- What it does: closes the front gap at the top of a robot's thigh, where the waist folds down towards it. A finger caught there must not be hurt.
- Datum: the front edge of a level shelf on the thigh's nylon cover.
- Shelf: 24 mm deep, 132 mm wide between two metal side plates. The part stands on it.
- Height to close: 24 mm above the shelf, along its front edge.
- Behind: the cover's wall rises from the back of the shelf and leans away, to 33 mm behind the front edge at the top.
- Motion: the hip travels 120 degrees. In the last 15 a smooth round disc on the waist pushes against the part from the front, and it must spring back. At the end of the travel the disc is 6 mm above the shelf and reaches 20 mm behind its front edge.
- Indoors, white, wiped clean. 100 a year.

A rigid edge here would either stop the hip 15 degrees early or trap a finger, so the edge itself has to give way. EPDM rubber does that and springs back.

The section is a plain angle, the same all along, so it is cut from an extruded strip. The upright is 24 mm high, to close the gap, and 1.5 mm thick, so that it bends easily. It stands at the shelf's front edge, which leaves more than 22 mm of free space behind it to fold into. The foot is 8 mm deep, also 1.5 mm thick, and is glued to the shelf; it takes a third of the depth and leaves the rest open.

At 131.4 mm long it clears each side plate by 0.3 mm, so the ends don't drag when it bends. It has no screws or inserts, which would put something hard where the finger goes.

The soft lip alone doesn't keep a finger safe. At the end of the hip's travel the disc is 6 mm above the hard shelf, and the folded rubber fills 3 mm of that, where a finger needs 25 mm. No shape or softness of the lip cures this, because the brief fixes the shelf, the disc's path and the 120 degrees. The choice is therefore the lead engineer's, and it has to be settled before the part is made: either the hip keeps its full travel and can crush a finger, or it gives some up. The lead engineer is asked to have the hip's forward limit set 20 degrees sooner: the disc then stays 28 mm from the shelf's edge, which leaves 25 mm over the folded rubber, and only a finger bends the lip. This costs the hip 20 of its 120 degrees. The model below is drawn for the full travel, with the waist disc bending the lip in the last 15 degrees, and the same lip serves the shorter one.

The model, in build123d:

```python
"""Hip lip. The front edge at the top of the thigh is soft: it yields to a finger, and to the waist disc in the last 15 degrees of the hip."""

import math
from build123d import *

SEAM = 0.3  # between covers
Y = Vector(0, 1, 0)
Z = Vector(0, 0, 1)
SIDE = Plane.YZ  # sketch y, z; depth x
FRONT = Plane.XZ  # sketch x, z; depth y


def outline(corners, inset=0):
    """A sketch through corners (u, v) or (u, v, radius), drawn smaller all round by inset."""
    points = [Vector(p[0], p[1]) for p in corners]
    turn = math.copysign(1, sum(a.cross(b).Z for a, b in zip(points, points[1:] + points[:1])))
    bends = []
    for k, point in enumerate(points):
        come, go = (point - points[k - 1]).normalized(), (points[(k + 1) % len(points)] - point).normalized()
        angle = math.atan2(come.cross(go).Z, come.dot(go))
        corner = point + Z.cross(come + go).normalized() * (turn * inset / math.cos(angle / 2))
        radius = corners[k][2] if len(corners[k]) > 2 else 0
        radius = max(radius - inset * math.copysign(1, angle * turn), 0) if radius else 0
        reach = radius * math.tan(abs(angle) / 2)
        bends.append((corner - come * reach, corner + (go - come).normalized() * (radius / math.cos(angle / 2) - radius), corner + go * reach, radius))
    edges = []
    for (start, middle, end, radius), after in zip(bends, bends[1:] + bends[:1]):
        if radius:
            edges.append(Edge.make_three_point_arc(start, middle, end))
        if (after[0] - end).length > 1e-6:
            edges.append(Edge.make_line(end, after[0]))
    return Face(Wire(edges))


def pad(plane, corners, start, end, mode=Mode.ADD, inset=0):
    """Extrudes an outline on SIDE or FRONT between two coordinates."""
    way = Y if plane is FRONT else plane.z_dir
    extrude(Pos(way * start) * (plane * outline(corners, inset)), amount=end - start, dir=way, mode=mode)


CHEEK_X = 66
WEB_SHELF = 158
WEB_TOP = 182
HIP_LIP = (8, WEB_TOP - WEB_SHELF, 1.5)  # foot, height, wall

foot, height, wall = HIP_LIP
with BuildPart() as lip:
    pad(SIDE, [(0, 0), (foot, 0), (foot, wall), (wall, wall), (wall, height), (0, height)], SEAM - CHEEK_X, CHEEK_X - SEAM)

result = lip.part
```
